The flat table of a factory carrier has an opening over the battery, and this part closes it. 100 a year.

Datum: the opening's centre, at the table's top face.

- The opening is 521 × 405 mm with corners of 3.5 mm radius, in a plate 5 mm thick.
- Level ledges run along both long sides, flush with the plate's underside, from 184 mm off the centre line outward. They have M5 threads 192 mm off it, at the middle and 200 mm to either side.
- Rubber strips for the load cover everything beyond 170 mm off the centre line, so nothing may stand proud there.
- A person may stand in the middle: 800 N. The battery's top lies 7 mm below the plate's underside.
- One fitter must lift it out, though it fits closely and has no edge to grip.

The part has to lie flush, so its thickness is the table's own 5 mm. I checked that this is enough. Between the ledges it spans 368 mm. With 300 mm of its length sharing 800 N, it sees 59 MPa and sinks 1.3 mm, well short of the battery. No ribs are needed, and there is no room for them.

It is S355, laser-cut to 520 × 404 mm, which leaves a gap of 0.5 mm, and of 1.5 along the middle 304 mm of each end. The long edges bear on 18 mm of each ledge.

Six countersunk M5 screws hold it, with their heads flush under the rubber.

To open it, the fitter drives two M8 screws through threads 100 mm either side of the middle, one over each ledge. Their tips press on the ledges and raise the plate, and they then serve as handles for its 8 kg.

The model, in CadQuery:

```python
"""Hatch. Its underside lies on z = 0, so the table's top face, the brief's datum, is at z = 5."""

import cadquery as cq

DECK_T = 5
HATCH = (520, 404)
HATCH_SLIT = (304, 1)  # its end seams are that much wider over this length
HATCH_SCREWS, HATCH_SCREW_Y, HATCH_JACK_X = (-200, 0, 200), 192, 100  # two M8 threads take screws that raise it and serve as handles
CLEAR = {3: 3.4, 4: 4.5, 5: 5.5, 6: 6.6, 8: 9, 10: 11}
COUNTERSINK = {5: 11.2}  # ISO 10642

HATCH_HOLES, HATCH_JACKS = [(x, s * HATCH_SCREW_Y) for s in (1, -1) for x in HATCH_SCREWS], [(s * HATCH_JACK_X, s * HATCH_SCREW_Y) for s in (1, -1)]

hatch = (
    cq.Workplane("XY")
    .box(*HATCH, DECK_T, centered=(True, True, False))
    .edges("|Z")
    .fillet(3)
    .faces(">Z")
    .workplane(origin=(0, 0, DECK_T))
    .rarray(HATCH[0], 1, 2, 1)
    .rect(2 * HATCH_SLIT[1], HATCH_SLIT[0])
    .cutThruAll()
    .pushPoints(HATCH_JACKS)
    .hole(8)
    .pushPoints(HATCH_HOLES)
    .cskHole(CLEAR[5], COUNTERSINK[5], 90)
)

result = hatch
```
